Please design the plate that closes the underside of a benchtop laboratory machine and lets its cooling air through. Positions are from the machine's vertical axis, y to the front.

- The cast base above has a round rim, 179 mm radius outside and 170 mm inside, cut off flat at y = 157.5. A console box, 194 mm wide, continues it forward from there to y = 256.
- Three rubber feet clamp the plate to the base with M5 screws at (±142, 76) and (0, -152). Each carries about 90 N.
- The console has M3 nuts at (±70, 245); they may sit 1 mm off, fore and aft.
- A motor ends 6.5 mm above the plate, on the axis. Its fan blows down through eight 16 mm holes centred on a 28 mm radius. Fresh air must enter under the console.
- The plate needs its own M4 earth point, within reach of a 150 mm wire from (70, -50), 91.5 mm above the plate.

Fingers must stay out. The bench is 12 mm below. We build 1,000 a year.

The plate is flat, so one laser cut makes it, with no tool. I use 1.5 mm galvanised steel, which needs no paint and gives the earth point bare metal.

- **Outline:** a 174 mm radius covers the 170 mm opening and stays 5 mm inside the rim's edge, out of sight. The front part is 190 mm wide and ends at y = 252.5, also set back.
- **Air out:** nine slots of 60 × 4 mm under the motor give about 2,130 mm². The fan's own holes have 8 × π × 8² = 1,610 mm², so the plate doesn't throttle them.
- **Air in:** eleven slots of 50 × 4 mm round y = 195 give about 2,160 mm². At 4 mm wide, no slot admits a finger.
- **Fixing:** 5.8 mm holes take the foot screws. The console screws get 6 × 4 mm slots, long fore and aft, which allow 1.5 mm each way.
- **Earth:** a 4 mm hole at (70, -80) takes a clinched M4 stud, 30 mm in plan and 96 mm in a straight line from the wire's other end.

CAD program (CadQuery, mm):

```python
"""Bottom cover."""

from math import cos, radians, sin
import cadquery as cq

SHEET = 1.5
CLEAR = {2: 2.4, 3: 3.4, 4: 4.5, 5: 5.8, 6: 6.6}  # clearance holes, by thread


def polar(radius, angle):
    return radius * cos(radians(angle)), radius * sin(radians(angle))


def pair(x, *rest):
    return [(-x, *rest), (x, *rest)]


BASE_R = 179
FEET = [*pair(142, 76), (0, -152)]
COVER_STUD = (70, -80)
COVER_INSET, COVER_SCREWS, VENT_W, INLET_Y = 5, pair(70, 245), 4, 195
CONSOLE_Y = 209
PANEL_TILT = 30
PANEL_W = 190
PANEL_L = 93
PANEL_DROP, PANEL_REACH = polar(PANEL_L, PANEL_TILT)

length = CONSOLE_Y + PANEL_REACH - 3

cover = (
    cq.Workplane("XY")
    .circle(BASE_R - COVER_INSET)
    .extrude(SHEET)
    .moveTo(0, length / 2)
    .rect(PANEL_W, length)
    .extrude(SHEET)
    .edges("|Z")
    .filter(lambda e: e.Center().y > 1)
    .fillet(4)
)

cover = (
    cover.pushPoints(FEET)
    .circle(CLEAR[5] / 2)
    .cutBlind(SHEET)
    .pushPoints(COVER_SCREWS)
    .slot2D(6, 4, 90)
    .cutBlind(SHEET)
    .pushPoints([COVER_STUD])
    .circle(4 / 2)
    .cutBlind(SHEET)
    # fresh air enters here, under the console
    .center(0, INLET_Y)
    .rarray(2 * VENT_W, 1, 11, 1)
    .slot2D(50, VENT_W, 90)
    .cutBlind(SHEET)
    # the motor's fan blows it out here
    .center(0, -INLET_Y)
    .rarray(2 * VENT_W, 1, 9, 1)
    .slot2D(60, VENT_W, 90)
    .cutBlind(SHEET)
)

result = cover
```
